- A short upright of rectangular tube stands on each track frame of a tracked carrier. This part closes its open top against mud and water.
- The tube measures 60 x 100 mm outside, with a 5 mm wall and outer corners of 10 mm radius. Its end is sawn square.
- A skid 15 mm thick is welded on top, along the middle of the tube's long side. It catches the rubber track when the upper run hangs slack.
- Load through the skid: about 160 N, the weight of the track between its supports, with knocks on rough ground.
- The joint to the tube must be tight all round.
- Quantity: 120 a year.

This is a lid that must seal and carry a light load, so a flat laser-cut plate in S355, welded on, is enough.

The outline is 55 x 95 mm. That is 2.5 mm inside the tube on every side, so the plate covers half of the wall and leaves the other half as a ledge for the weld. A plate of the tube's full size would leave no corner to weld into. The plate's corners have a 7.5 mm radius, which keeps the ledge the same width round the tube's 10 mm corners.

At 3 mm thick, 160 N along the middle of the 50 mm opening bends it to 160 x 50 / 4 / 142 = 14 MPa. That leaves plenty for knocks, and for the heat of welding the skid on top.

The model, in OpenSCAD:

```openscad
// Upright cap.

$fn = 96;

// Upright tube
tube_w = 60;
tube_h = 100;
tube_wall = 5;

end_cap = 3;

// A flat plate, centred in x and y, with its upright edges rounded.
module flat(w, h, t, radius) {
    linear_extrude(t)
        offset(r = radius)
            square([w - 2 * radius, h - 2 * radius], center = true);
}

flat(tube_w - tube_wall, tube_h - tube_wall, end_cap, radius = 1.5 * tube_wall);
```
